Hand tools of up to 2 kg rest on two short posts on the rover's roof. This part ties both posts to the roof rail.

- The rail is a 30 mm wide profile that runs across the rover. A slot along the middle of its top takes M6 slot nuts.
- The posts are of the same profile, 88 mm long. They lean back 45°, and their feet are cut to stand flat on the rail's top.
- Their inner faces are 70 mm apart. Each has a slot up its middle for M6 slot nuts; the line of the slot starts at the middle of the rail.

The pair must be movable along the rail as one unit, with keys only. Behind and in front of the rail there is free air. Yearly need: three, for outdoor use.

The two posts face each other across 70 mm, and the rail lies under them. A U answers that: a base on the rail and an ear against each post. It is laser-cut from 2.5 mm 5052-H32 and folded twice, 70 mm over the ears.

Two 6.6 mm holes in the base, 20 mm apart, lie over the rail's slot. Two screws stop the unit from turning, and loosening them lets it slide.

Each ear has one 6.6 mm hole, 28 mm up the post's slot, which at 45° is 19.8 mm back and 19.8 mm up. The foot doesn't stop a post from tipping back: the rail ends 15 mm behind its middle, in front of the screw, so the foot would just lift. The screw's grip must hold it. All 2 kg on the far end of one post, 53 mm behind the screw, turn it with 1.0 N m. Tightened to 5 N m, an M6 screw clamps with about 4.2 kN, which at a friction of 0.15 and a radius of 6 mm holds 3.7 N m. So one screw per post is enough, if it is tightened to 5 N m. The holes are drilled in line after folding, so bend error doesn't twist the posts.

The ears rise to 39 mm behind the rail's middle, where the posts lean, and drop to 14 at the front. The base runs 34 mm back to carry them.

CAD program (CadQuery, mm):

```python
"""Rack bracket."""

import math
import cadquery as cq

CLEAR = {3: 3.4, 4: 4.5, 5: 5.5, 6: 6.6, 8: 9, 10: 10.3}


def sin(angle):
    return math.sin(math.radians(angle))


def cos(angle):
    return math.cos(math.radians(angle))


TRAY_T = 2.5
RACK_GAP = 70
RACK_LEAN = 45
RACK_SCREW = 28

half = RACK_GAP / 2
radius = 3  # inside the bends

# The ears' outline, across the full width
piece = (
    cq.Workplane("YZ")
    .polyline([(-20, 0), (34, 0), (34, 30), (16, 40), (-20, 14)])
    .close()
    .extrude(half, both=True)
)
piece = piece.edges("|X").filter(lambda e: e.Center().z > 20).fillet(6)
piece = piece.edges("|Y").edges("<Z").fillet(radius + TRAY_T)

# The space between the ears
channel = (
    cq.Workplane("XY", origin=(0, 0, TRAY_T))
    .box(RACK_GAP - 2 * TRAY_T, 100, 50, centered=(True, True, False))
    .edges("|Y and <Z")
    .fillet(radius)
)
piece = piece.cut(channel)

# Screw holes in the base and in the ears
base_holes = (
    cq.Workplane("XY")
    .pushPoints([(-10, 0), (10, 0)])
    .circle(CLEAR[6] / 2)
    .extrude(TRAY_T)
)
rack_holes = (
    cq.Workplane("YZ")
    .center(RACK_SCREW * sin(RACK_LEAN), RACK_SCREW * cos(RACK_LEAN))
    .circle(CLEAR[6] / 2)
    .extrude(half + 1, both=True)
)

result = piece.cut(base_holes).cut(rack_holes)
```
